In a turbomolecular pump, fixed blade rows lie between spinning ones. We need the ring that holds and spaces each of the four lower fixed rows: 1,600 a year.

Heights are from the underside of the row it holds.

- Fixed row: two half rings of 0.8 mm sheet, with a rim from 101 to 104.9 mm radius. They must not slide apart.
- Ring below: its top face, at height 0, carries the rim. It is 209.9 mm across there, down to a step at −2.1 mm.
- Ring above: it needs the same seat, with its row at 12 mm.
- Casing: 218 mm bore, lowered over the finished stack.
- Spinning blades: 200 mm across, from 6 to 10.5 mm up.

The casing clamps the whole stack with 60 kN, and that force must pass through the rims. Fragments of a burst rotor would strike the ring first. It works in high vacuum.

Each ring must centre one pair of half rings, clamp them and seat the next ring. I turn it from 6061-T6 tube, which wastes little metal on a thin ring.

A skirt with a 210 mm bore surrounds the rim and keeps the halves together. It reaches 2 mm down over the ring below and centres on it with 0.05 mm of play. The step there is 2.1 mm deep, so the skirt never touches bottom and all the clamping force goes through the 0.8 mm rim.

A ledge inside the skirt presses on that rim. At the top, at 12 mm, the ring repeats the seat it stands on. With its edges broken this seat has about 2,170 mm², so it bears 60,000 / 2,170 = 28 MPa, about a tenth of the alloy's yield strength.

The bore is 202 mm, 1 mm clear of the blade tips all round. Outside, 217.6 mm leaves 0.2 mm to the casing. Between them stands a 7.8 mm wall, which faces all but the top 0.6 mm of the blades.

CAD program (FreeCAD, mm):

```python
"""Lower spacer."""

import FreeCAD as App
import Part
from FreeCAD import Vector

EDGE = 0.3
PLAY = 0.05
BORE_R = 109
INLET_R = 101
BLADES = {"lower": (75, 4.5, 36, 25, 20, 1.2), "middle": (68, 7, 32, 45, 30, 1.5), "upper": (42, 12, 20, 60, 30, 1.5)}
SHEET_T = 0.8
RIM_R = 105
BLADE_GAP = 1.5
NEST = 2
SPACER_R = BORE_R - 0.2
PITCH = {kind: 2 * (blade[1] + BLADE_GAP) for kind, blade in BLADES.items()}
STEP = NEST + 0.1


def turned(*corners):
    """Revolves a half section, given anticlockwise as (radius, height); outside corners are chamfered."""
    points = [Vector(radius, 0, height) for radius, height in corners]
    outline = []
    for before, point, after in zip(points[-1:] + points, points, points[1:] + points):
        come, go = (point - before).normalize(), (after - point).normalize()
        if come.cross(go).y < -0.999:
            outline += [point - come * EDGE, point + go * EDGE]
        else:
            outline.append(point)
    section = Part.Face(Part.makePolygon(outline + outline[:1]))
    return section.revolve(Vector(0, 0, 0), Vector(0, 0, 1), 360)


rim = SHEET_T
pitch = PITCH["lower"]

step = pitch - STEP

result = turned((RIM_R, -NEST), (SPACER_R, -NEST), (SPACER_R, step), (RIM_R - PLAY, step), (RIM_R - PLAY, pitch), (INLET_R, pitch),
                (INLET_R, rim), (RIM_R, rim))
Part.show(result)
```
